The upper skin of a drone's centre wing bulges over the fuselage, and at the trailing edge this bulge is open. We need a part that closes it and holds its shape, 6 to 10 mm ahead of the trailing edge. Above the wing's chord plane the underside of the 0.9 mm skin is 20.7 mm high in the middle, 18.0 mm at 40 mm to either side and 7.2 mm at 78 mm. The lower skin's inner face is 0.2 mm below that plane. These heights are at the part's rear face; at its front the upper skin is 0.5 mm higher. The bulge runs out into the wing 107 mm from the middle. Two 6 mm ribs end against the part's front, their inner faces 50 mm from the middle. It carries only handling loads; 400 are needed a year.

Nothing here is heavily loaded, so a flat plate on edge will do: 4 mm plywood, cut by laser, whose edge is wide enough to glue a thin skin to. Its top follows the underside of the skin about 0.2 mm lower at the rear face and 0.7 mm lower at the front, since the skin falls aft and the edge is cut square. Thickened glue fills this wedge.

The plate is 190 mm wide, 20 mm high in the middle and 1.8 mm at its ends. Its foot is straight and stays 0.4 mm above the lower skin, so the plate can't hold the wing open when the skins are closed. Both ribs butt against its front face and are glued there, which keeps it upright. It needs no holes or tenons.

The width comes from the bulge's flat flanks. A plate of 156 mm would leave an opening 7.4 mm high at each of its ends, which tapers off over another 29 mm. At the ends of this one the opening is down to 2.4 mm, and thickened glue closes the low gap over the last 12 mm of the bulge.

The part in build123d (millimetres):

```python
"""Rear former, drawn lying flat: x runs along the wing from its middle, y up from the chord plane, z aft from the front face."""

import math
from bisect import bisect
from build123d import *

HULL = [(-446, 27, 163, 190, 217, 2.0, 2.0), (-436, 38, 150, 186, 223, 2.0, 2.0), (-418, 51, 133, 180, 229, 2.0, 2.0),
        (-392, 63, 114, 174, 232, 2.0, 2.0), (-342, 79, 85, 172, 233, 2.2, 2.1), (-276, 87, 53, 168, 233, 2.4, 2.3),
        (-200, 90, 30, 165, 233, 2.5, 2.6), (-100, 91, 15, 162, 233, 2.5, 2.9), (0, 92, 7, 160, 233, 2.5, 3.0),
        (120, 93, 3, 160, 226, 2.5, 3.0), (240, 91, 3, 162, 209, 2.6, 3.0), (320, 86, 9, 165, 199, 2.8, 3.0),
        (400, 79, 22, 167, 195, 2.8, 2.9), (480, 69, 44, 169, 194, 2.8, 2.7), (560, 57, 70, 171, 194, 2.8, 2.5),
        (650, 47, 93, 172, 193, 2.7, 2.4), (750, 38, 111, 173, 193, 2.6, 2.3), (850, 31, 126, 174, 192, 2.5, 2.3),
        (950, 28, 141, 174, 191, 2.4, 2.2), (1025, 26, 152, 174, 191, 2.3, 2.2), (1054, 20, 159, 174, 188, 2.1, 2.1),
        (1070, 8, 168, 174, 180, 2.0, 2.0)]
SKIN = 0.9
SEAM_DRAFT = math.tan(math.radians(1.5))  # draft of the fuselage's two formed halves
WING_Z, CHORD, HINGE_X, EDGE = 180, 300, 220, 0.9  # chord plane, chord, aileron hinge, half the trailing edge
JOINT_Y = 650
TIP_Y = 1308
WING_NOSE = [(650, 0), (720, 2), (800, 8), (1000, 37), (1150, 69), (1308, 106)]  # y, leading edge
ROOT_CREST, TIP_CREST = (92, 32, 10), (164, 21, 7)  # spar line: x, height above and depth below the chord plane
HINGE_UP, HINGE_DOWN = 15.5, 4  # wing surfaces at the hinge line
HUMP_BLEND = 14


def smooth(rows, x):
    """The row at x, on curves through the rows that never overshoot them."""
    k = min(max(bisect([r[0] for r in rows], x) - 1, 0), len(rows) - 2)
    rate = lambda i, j: (rows[i + 1][j] - rows[i][j]) / (rows[i + 1][0] - rows[i][0])

    def slope(i, j):
        p, q = rate(max(i - 1, 0), j), rate(min(i, len(rows) - 2), j)
        return 2 * p * q / (p + q) if p * q > 0 else 0

    return [hermite(x, rows[k][0], rows[k][j], slope(k, j), rows[k + 1][0], rows[k + 1][j], slope(k + 1, j)) for j in range(1, len(rows[0]))]


def hermite(x, x0, a, p, x1, b, q):
    h, t = x1 - x0, (x - x0) / (x1 - x0)
    return (1 + 2 * t) * (1 - t) ** 2 * a + t * (1 - t) ** 2 * h * p + t * t * (3 - 2 * t) * b + t * t * (t - 1) * h * q


def steps(a, b, n):
    return [a + (b - a) * k / n for k in range(n + 1)]


def curve(points):
    return Edge.make_spline([Vector(p) for p in points], parameters=list(range(len(points))))


def closed(*runs):
    """A wire of splines through each run of points, joined by straight lines."""
    edges = []
    for run, after in zip(runs, runs[1:] + runs[:1]):
        if len(run) > 1:
            edges.append(curve(run))
        if (Vector(run[-1]) - Vector(after[0])).length > 1e-6:
            edges.append(Edge.make_line(run[-1], after[0]))
    return Wire(edges)


def hull_height(x, y, way=1):
    """z of the back (way 1) or the belly (way -1)."""
    half, keel, mid, back, above, below = smooth(HULL, x)
    n, high = (above, back - mid) if way > 0 else (below, mid - keel)
    return mid + way * (high - SEAM_DRAFT * abs(y)) * (1 - abs(y / half) ** n) ** (1 / n)


def foil(nose, crest, high, hinge, at_hinge, tail, full=0.55, edge=EDGE):
    """One side of an aerofoil as z(x): a round nose up to the crest, a curve to the hinge, and a flat run to the trailing edge."""
    slope = (edge - at_hinge) / (tail - hinge)

    def height(x):
        if x <= crest:
            return high * max(1 - ((crest - x) / (crest - nose)) ** 2, 0) ** full
        return hermite(x, crest, high, 0, hinge, at_hinge, slope) if x < hinge else at_hinge + slope * (x - hinge)

    height.nose, height.tail = nose, tail
    return height


def spar_line(y):
    t = max(abs(y) - JOINT_Y, 0) / (TIP_Y - JOINT_Y)
    return [a + (b - a) * t for a, b in zip(ROOT_CREST, TIP_CREST)]


def wing_side(y, way):
    """The upper (way 1) or lower (way -1) surface of the wing at y, as its distance from the chord plane."""
    crest, high, deep = spar_line(y)
    nose = smooth(WING_NOSE, max(abs(y), JOINT_Y))[0]
    return foil(nose, crest, high, HINGE_X, HINGE_UP, CHORD) if way > 0 else foil(nose, crest, deep, HINGE_X, HINGE_DOWN, CHORD, 0.45)


def hump(x, y, wing=None, inset=0.0):
    """The centre wing's upper surface over the chord plane, with the fuselage's back faired into it."""
    flank = min(abs(y), 0.86 * smooth(HULL, x)[0])
    slope = (hull_height(x, flank) - hull_height(x, flank - 0.1)) * 10
    back = hull_height(x, flank) + slope * (abs(y) - flank) - WING_Z - inset * math.hypot(1, slope)
    wing = wing_side(0, 1)(x) if wing is None else wing
    return max(back, wing) + max(HUMP_BLEND - abs(back - wing), 0) ** 2 / (4 * HUMP_BLEND)


LINING = SKIN + 0.18
PLY_MID = 4
FORMER_X = (0.5, 290)


def former(x, thick, half, foot):
    top = [(y, min(hump(at, y) for at in (x, x + thick)) - LINING * math.hypot(1, hump(x, y + 0.5) - hump(x, y - 0.5)))
           for y in steps(-half, half, 36)]
    return Face(closed(top[::-1], [(-half, foot)], [(half, foot)]))


outline = former(FORMER_X[1], PLY_MID, 95, 0.2)  # glue closes the low gap beyond its ends
thick = PLY_MID
windows = ()
holes = ()

with BuildPart() as piece:
    with BuildSketch():
        add(outline)
        for window in windows:
            add(window, mode=Mode.SUBTRACT)
        for u, v, d in holes:
            with Locations((u, v)):
                Circle(d / 2, mode=Mode.SUBTRACT)
    extrude(amount=thick, dir=(0, 0, 1))

result = piece.part
```
